Each brush arm of a sweeper swings through 50° about an upright post, and this part must end the swing both ways so that knocks go into the chassis. The post turns in a fixed steel socket of 50 mm outside diameter, whose axis and lower end are the datum. A steel peg on the arm, 20 mm thick and upright, circles at a radius of 50 mm and reaches from 2 mm below the datum to 23 mm above it. A knock of 300 N on the brush, 447 mm out, puts 2.7 kN on the peg. Grit and water are everywhere, and 400 are needed a year.

One flat plate can stop the peg at both ends, so I laser cut it from 10 mm S235 and weld it round the socket through a 50.2 mm hole. It sits 5 to 15 mm above the socket's lower end, within the peg's height.

Two horns stand 25° to each side of the plate's middle line. Their inner faces run parallel to a radius and 10 mm beside it, which is the peg's own radius. The peg therefore meets each face squarely after exactly its half of the 50°. The faces reach from 38 to 62 mm, so contact falls in their middle.

A horn is 12 mm thick at its tip and grows toward the root. Even at 12 mm, 2.7 kN acting 12 mm above the root gives 32,200/240 = 134 MPa, against a yield of 235.

The part in CadQuery (millimetres):

```python
"""Swing stop. Its two horns end the swing at the arm's peg, so that a knock goes into the chassis and not into the actuator that swings the arm.

z = 0 is the middle of the plate's thickness, 10 above the socket's lower end."""

from math import cos, radians, sin
import cadquery as cq

SWING = 50
SWING_PEG = (50, -135)


def polar(r, angle, about=(0, 0)):
    return about[0] + r * cos(radians(angle)), about[1] + r * sin(radians(angle))


def both_sides(half):
    """The corners of an outline that is symmetric about its first axis' zero."""
    return [*half, *[(-p[0], *p[1:]) for p in reversed(half) if p[0]]]


r, turn = SWING_PEG[0], 90 - SWING / 2
horn = [(*polar(beside, turn - 90, polar(out, turn)), edge) for out, beside, edge in ((r + 12, 22, 4), (r + 12, 10, 2), (r - 12, 10, 3))]
corners = both_sides([(30, -35, 28), *horn])

plate = cq.Workplane("XY").polyline([(x, y) for x, y, _ in corners]).close().extrude(5, both=True)
for x, y, radius in corners:
    plate = plate.edges("|Z").edges(cq.selectors.NearestToPointSelector((x, y, 0))).fillet(radius)

result = plate.faces(">Z").workplane(origin=(0, 0, 0)).hole(50.2)
```
